Two posts of a lift stand on a common 19 mm plate, and this part carries that plate under one post, on a welded 10 mm steel deck. Take the post's centre line as y = 0 and the plate's middle as x = 0. The plate reaches x = ±73 and y = 51, and its two holding-down screws, M12, come from above at x = ±56, y = 37. They are 35 mm long, and the deck has a 13.5 mm hole under each. Three M12 screw heads, 18 mm across and 12 mm high, hang below the plate on the centre line at x = −44, −9 and 26; under the other post this row is reversed. A 2,400 N m stop of the machine pulls up to 9.3 kN at one holding-down screw. The plate must lie flat although the deck is warped by welding. Yearly need: 600.

The screw heads decide the thickness. At 13 mm the pad keeps the 12 mm heads 1 mm clear of the deck. A slot 22 mm wide and 110 mm long takes all three heads with 2 mm at each side. It is symmetrical, so one pad turned half round serves the other post.

The pad is laser-cut from 15 mm mild steel, 146 × 76 mm, and welded to the deck. Only then are both pads faced together to 13 mm and tapped, because welding would spoil a face made earlier. Facing two small pads is also far less work than facing a deck.

The two M12 threads go right through. Tightening loads them most: a screw of class 8.8 then pulls with about 40 kN, well over the stop's 9.3 kN. The pad's thread fills seven eighths of the cylinder round the screw, π × 12 × 13 × 7/8 = 429 mm², so the 40 kN gives 93 N/mm² of shear. S235 bears that, as it yields in shear at about 136 N/mm².

CAD program (CadQuery, mm):

```python
"""Mast pad."""

import cadquery as cq

HEAD = {3: 5.5, 4: 7, 5: 8.5, 6: 10, 8: 13, 10: 16, 12: 18}  # ISO 4762
COLUMN = 180
SADDLE_SEAT = 13
RAIL_Y = 125
GUIDE_H = 40
POST_X = COLUMN / 2 + SADDLE_SEAT + GUIDE_H
POST_BOLTS = (30, 65, 100)
MAST_X = 217
MAST_L = 146
MAST_W = 352
MAST_BOLTS = (112, 324)
MAST_PAD_W, MAST_PAD_T = 76, 13


def mast_pad():
    """About a post's line; the slot takes the heads of the post's screws."""
    slot_w = HEAD[12] + 4
    slot_l = 2 * (MAST_X - POST_X - POST_BOLTS[0]) + slot_w
    return (
        cq.Workplane("XY", origin=(0, (MAST_W - MAST_PAD_W) / 2 - RAIL_Y, 0))
        .box(MAST_L, MAST_PAD_W, MAST_PAD_T, centered=(True, True, False))
        .edges("|Z")
        .fillet(6)
        .faces(">Z")
        .workplane(origin=(0, 0, 0))
        .slot2D(slot_l, slot_w)
        .cutThruAll()
        .faces(">Z")
        .workplane(origin=(0, MAST_BOLTS[1] / 2 - RAIL_Y, 0))
        .rarray(MAST_BOLTS[0], 1, 2, 1)
        .hole(12)  # M12, threaded right through
    )


result = mast_pad()
```
